The owner sets a flip clock by turning its minute drum with finger and thumb, against up to about 25 N mm, and 50,000 knobs a year are needed for this. The knob goes into a D-shaped hole through the drum's end disc, 5.61 mm across with its flat 2.4 mm from the axis and 4.8 mm deep. Outward from the disc's face, flap tabs stand 1.5 mm proud on a 34 mm circle, while a 3 mm shaft, which turns independently, runs through to 11 mm and carries a 6 mm E-clip, 0.6 mm thick, at 7.6 mm; the clip arrives with the shaft from outside and must not rub.

An 18 mm knob needs 25 / 9 = 2.8 N at its rim, which is easy for two fingers, and it stays well inside the ring of moving flap tabs. Twelve flutes, 0.6 mm deep, give grip.

It is moulded in black ABS. A solid knob would sink as it cooled, so it is a cup 8.5 mm long with a 1.8 mm floor and walls of about 2 mm. The cup also leaves room for the clip to enter with the shaft.

A central boss supports the shaft's bore and stops 6.9 mm from the disc, 0.7 mm short of the clip. The bore is 3.15 mm at the stem and widens outward for draft, so the shaft turns freely.

The stem is D-shaped, 5.7 mm across and 4.8 mm long. It is 0.09 mm larger than its hole and is pressed home, so the flat carries the torque and no screw is needed.

CAD program (OpenSCAD, mm):

```openscad
// Knob. z runs outward along the shaft; the end disc's outer face is at z = KNOB_X, 97 mm from the origin.

$fn = 96;

DISC_T = 1.8;
MINUTE_X = 25;
FLAP_W = 72;
SPIGOT_L = 3;
DRIVE_D = 5.7;
DRIVE_FLAT = 2.45;
KNOB_D = 18;
KNOB_L = 8.5;
KNOB_FLUTES = 12;
KNOB_X = MINUTE_X + FLAP_W;
KNOB_STEM = KNOB_X - DISC_T - SPIGOT_L;
SHAFT_BORE = 3.15;
CLIP_PLAY = 0.7;  // the clips stand clear and only keep the shaft in
GROOVE = KNOB_X + KNOB_L - 0.9;
WALL = 1.8;
DRAFT = 1;
PIN_DRAFT = 0.6;
POINT = 0.3;
EPS = 0.01;

// A round solid about z from points [radius, z].
module turned(profile) {
    rotate_extrude() polygon(profile);
}

// A post or core pin along z, d across at its tip and wider at its root.
module pin(d, root, tip, draft = PIN_DRAFT) {
    turned([
        [0, root],
        [d / 2 + abs(tip - root) * tan(draft), root],
        [d / 2, tip],
        [0, tip]
    ]);
}

module rod(d, start, end) {
    pin(d, start, end, 0);
}

// The knob's D-shaped stem, chamfered at its inner end.
module drive_end(start, end) {
    r = DRIVE_D / 2;
    intersection() {
        turned([
            [0, start],
            [r, start],
            [r, end + POINT],
            [r - POINT, end],
            [0, end]
        ]);
        // the flat and its chamfer
        rotate([90, 0, 0])
            linear_extrude(2 * DRIVE_D, center = true)
                polygon([
                    [-DRIVE_D, start + 1],
                    [DRIVE_FLAT, start + 1],
                    [DRIVE_FLAT, end + POINT],
                    [DRIVE_FLAT - 2 * POINT, end - POINT],
                    [-DRIVE_D, end - POINT]
                ]);
    }
}

module flutes() {
    for (i = [0 : KNOB_FLUTES - 1])
        rotate([0, 0, i * 360 / KNOB_FLUTES])
            translate([KNOB_D / 2 + 1.4, 0, 0])
                pin(4, KNOB_X + KNOB_L + EPS, KNOB_X - EPS, DRAFT);
}

difference() {
    union() {
        difference() {
            pin(KNOB_D - 0.3, KNOB_X, KNOB_X + KNOB_L, DRAFT);
            flutes();
            pin(KNOB_D - 4.4, KNOB_X + KNOB_L + EPS, KNOB_X + WALL, DRAFT);
        }
        pin(DRIVE_D, KNOB_X, GROOVE - CLIP_PLAY);
        drive_end(KNOB_X + EPS, KNOB_STEM);
    }
    pin(SHAFT_BORE, GROOVE, KNOB_STEM + 2);
    rod(SHAFT_BORE, KNOB_STEM - EPS, KNOB_STEM + 2 + EPS);
}
```
